This is the lower cover of a drone's rotor pod, 20,000 a year, under rotor wash and spray. From the crossing of arm and rotor axes, x outboard and z up, it meets an upper cover at z 0, whose rim has a 66 mm radius, flats at y ±61 and a neck 77 mm wide to x −98; a 40 mm arm enters there, its clamp filling x −88 to −40, y ±34.5, down to z −24. Screws come from below at (−64, ±29), under clamp ears at z −7, and at radius 57, ±30°, under bumper tabs at z −8, which are 10 mm wide and come in through the rim. A hot controller hangs inside, its fins at x 12 to 45, y ±34, down to z −39; a light spray unit hangs outside from z −60 on three screws at radius 20, at 0°, 120° and 240°, with a plug on the axis and an 8 mm hose at x −24.

A 2 mm shell in PC-ABS is tough, holds its shape beside a warm controller and moulds in one shot. The body tapers from radius 65 at z −22 to 32 at z −60. That follows what is inside, sheds the rotor's wash and ends in a flat floor that seats the spray unit. The neck wraps the arm's clamp.

The controller must lose its heat, so a 25 × 45 mm window is cut where the fins reach the sloping wall and they stand in moving air. Eight slots, about 4 mm wide at the top and 3 mm at the bottom, add flow.

The four cover screws sit in deep wells whose floors rise to the clamp's ears and the bumper's tabs. The screws then pinch solid parts together and don't bend the shell. The floor has an 18 mm hole for the plug, which also lets water out, and a 10 mm one for the hose. The walls, window and slots lean so that the shell leaves the mould without slides. So does the neck's end wall: both its faces are about 22 mm high and would drag if they stood upright. They lean by 1°, which brings their foot 0.4 mm outboard, toward the rotor's axis, and leaves the rim at x −98.

The part in FreeCAD (millimetres):

```python
"""Pod bottom."""

import math
import FreeCAD as App
import Part
from FreeCAD import Vector

DRAFT = 1.5
SHELL = 2
COVE = SHELL / 2
ROOT_COVE = 0.5
TUBE_D = 40
POD_LOWER = [(66, 0), (65, -22), (32, -60)]  # radius, height
POD_FLOOR, POD_FLAT = POD_LOWER[-1][1], 61
NECK = [(38.5, 0), (37.5, 19), (22, 29.5)]  # half width, height
NECK_END = [(25, 0), (24.4, 12), (8.9, 22.5)]
NECK_FROM, NECK_TO, NECK_TIP, ARM_HOLE = -30, -90, -98, TUBE_D + 0.4
NECK_DRAFT = 1  # the neck's sections lean about the seam, so that its end wall leaves the mould
NECK_SCREWS = [(-64, s * 29) for s in (-1, 1)]
BUMPER_SCREW_R, BUMPER_SCREW_ANGLE = 57, 30
BUMPER_BOTTOM = -8
POD_VENTS = [s * angle for angle in (43, 52, 61, 70) for s in (-1, 1)]
HOSE_D = 8
FEED_X = -24
ATOMIZER_SCREW_R, ATOMIZER_SCREW_ANGLES = 20, (0, 120, 240)
CAP_EAR = -7
FIN_WINDOW = (33, 58, 22.5)  # the fins stand in it, in the rotor's wash


def polar(r, angle):
    return r * math.cos(math.radians(angle)), r * math.sin(math.radians(angle))


def lean(height, angle=DRAFT):
    return abs(height) * math.tan(math.radians(angle))


def mirrored(half):
    """A closed outline from its points on one side of the first axis."""
    return [*half, *((u, -v) for u, v in reversed(half) if v)]


def inset(points, by):
    """The outline with every side moved inward."""
    corners = [Vector(u, v, 0) for u, v in points]
    sides = list(zip(corners, corners[1:] + corners[:1]))
    turn = math.copysign(1, sum(a.cross(b).z for a, b in sides))
    normals = [Vector(0, 0, turn).cross(b - a).normalize() for a, b in sides]
    moved = [p + (m + n) * (by / (1 + m.dot(n))) for p, m, n in zip(corners, normals[-1:] + normals, normals)]
    return [(p.x, p.y) for p in moved]


def rectangle(u0, u1, v0, v1):
    return [(u0, v0), (u1, v0), (u1, v1), (u0, v1)]


def outline(corners, radii=None):
    """A closed wire through the corners, each rounded by its radius."""
    count = len(corners)
    rounds = []
    for i, r in enumerate(radii or [0] * count):
        p = corners[i]
        if not r:
            rounds.append((p, None, p))
            continue
        a = (corners[i - 1] - p).normalize()
        b = (corners[(i + 1) % count] - p).normalize()
        half = a.getAngle(b) / 2
        reach = r / math.tan(half)
        middle = p + (a + b).normalize() * (r / math.sin(half) - r)
        rounds.append((p + a * reach, middle, p + b * reach))
    edges = []
    for i, (start, middle, end) in enumerate(rounds):
        if middle is not None:
            edges.append(Part.Arc(start, middle, end).toShape())
        edges.append(Part.LineSegment(end, rounds[(i + 1) % count][0]).toShape())
    return Part.Wire(edges)


def drafted(points, z0, z1, r=0, angle=DRAFT):
    """A prism that narrows from z0 to z1."""
    wires = []
    for section, z in ((points, z0), (inset(points, lean(z1 - z0, angle)), z1)):
        wires.append(outline([Vector(u, v, z) for u, v in section], [r] * len(section)))
    return Part.makeLoft(wires, True, True)


def posts(points, d, z0, z1, angle=0):
    """Round bosses of diameter d at z0, which widen toward z1 by the draft angle."""
    radii = (d / 2, d / 2 + lean(z1 - z0, angle))[::1 if z1 > z0 else -1]
    solids = []
    for x, y in points:
        base = Vector(x, y, min(z0, z1))
        if angle:
            solids.append(Part.makeCone(radii[0], radii[1], abs(z1 - z0), base))
        else:
            solids.append(Part.makeCylinder(d / 2, abs(z1 - z0), base))
    return solids


BUMPER_SCREWS = [polar(BUMPER_SCREW_R, s * BUMPER_SCREW_ANGLE) for s in (-1, 1)]
ATOMIZER_SCREWS = [polar(ATOMIZER_SCREW_R, angle) for angle in ATOMIZER_SCREW_ANGLES]


def pod_neck(sink):
    tilt = math.radians(NECK_DRAFT)
    bend = NECK_TO + 0.6 * sink
    sections = []
    for x, shape in ((NECK_FROM, NECK), (bend, NECK), (NECK_TIP + sink, NECK_END)):
        points = mirrored([(4, shape[0][0] + 0.2), *((-z, y) for y, z in shape[1:])])
        points = inset(points, sink if shape is NECK else 0.6 * sink)
        sections.append(outline([Vector(x - u * math.sin(tilt), v, u * math.cos(tilt)) for u, v in points]))
    neck = Part.makeLoft(sections, True, True)
    if sink:
        # all edges outside the drum, but for the slight bend across the top
        edges = [e for e in neck.Edges
                 if e.CenterOfMass.x < NECK_FROM - 1
                 and (e.CenterOfMass.z < 0 or abs(e.CenterOfMass.x - bend) > 1)]
        neck = neck.makeFillet(COVE, edges)
    return neck


def pod_drum(sink):
    rim = [(POD_LOWER[0][0] + 0.2, 4.2), *POD_LOWER[1:]]
    profile = inset([*rim, *((-r, z) for r, z in reversed(rim))], sink)[:len(rim)]
    corners = [(0, profile[0][1]), *profile, (0, profile[-1][1])]
    section = outline([Vector(r, 0, z) for r, z in corners], [0, 0, 6 - sink, COVE if sink else 0, 0])
    drum = Part.Face(section).revolve(Vector(0, 0, 0), Vector(0, 0, 1), 360)
    flat = POD_FLAT + lean(5) - sink
    drum = drum.common(drafted(rectangle(-80, 80, -flat, flat), 5, -90))
    if sink:
        # round the two flats, but not along the open top
        edges = [e for e in drum.Edges if abs(e.CenterOfMass.y) > 50 and e.CenterOfMass.z < 0]
        drum = drum.makeFillet(COVE, edges)
    return drum


def pod_body(sink=0):
    """The pod below its seam: a round body with two flats, and a neck over the arm clamp. Sunk by a wall, it is the room inside."""
    body = pod_drum(sink).fuse(pod_neck(sink))
    if not sink:
        edges = [e for e in body.Edges
                 if -60 < e.CenterOfMass.x < -50 and -30 < e.CenterOfMass.z < -24]
        body = body.makeFillet(COVE, edges)  # under the neck
    return body.common(Part.makeBox(300, 300, 100, Vector(-150, -150, -100)))


def pod_wells(grow=0):
    """The sunk seats of the four shell screws."""
    wells = []
    for points, top in ((NECK_SCREWS, CAP_EAR), (BUMPER_SCREWS, BUMPER_BOTTOM)):
        wells += posts(points, 6.4 + 2 * grow, top if grow else top - SHELL, -45, 1)
    return wells


def window(front, rear, half_width):
    return rectangle(front, rear, -half_width, half_width)


room = pod_body(SHELL).cut(pod_wells(1.5))
# the roots of the wells, where they meet the floor
roots = [e for e in room.Edges
         if e.BoundBox.ZMax < -10
         and any(all(math.hypot(v.X - x, v.Y - y) < 6 for v in e.Vertexes)
                 for x, y in NECK_SCREWS + BUMPER_SCREWS)]
room = room.makeFillet(ROOT_COVE, roots)

shell = pod_body().cut(room)
shell = shell.cut(pod_wells())
shell = shell.cut(posts(NECK_SCREWS + BUMPER_SCREWS, 3.4, -12, 0))
arm_hole = Part.makeCylinder(ARM_HOLE / 2, NECK_TO + 2 - (NECK_TIP - 1), Vector(NECK_TIP - 1, 0, 0), Vector(1, 0, 0))
shell = shell.cut(arm_hole)
for s in (-1, 1):
    notch = drafted(rectangle(63, 70, -6, 6), 0, BUMPER_BOTTOM, angle=3)
    shell = shell.cut(notch.rotated(Vector(0, 0, 0), Vector(0, 0, 1), s * BUMPER_SCREW_ANGLE))
shell = shell.cut(drafted(window(*FIN_WINDOW), -20, POD_FLOOR, 3, 1))
for angle in POD_VENTS:
    vent = drafted(rectangle(41, 57, -2.2, 2.2), -26, -54, angle=2)
    shell = shell.cut(vent.rotated(Vector(0, 0, 0), Vector(0, 0, 1), angle))
for points, d in ((ATOMIZER_SCREWS, 3.4), ([(0, 0)], 18), ([(FEED_X, 0)], HOSE_D + 2)):
    shell = shell.cut(posts(points, d, POD_FLOOR, POD_FLOOR + SHELL))

result = shell
Part.show(result)
```
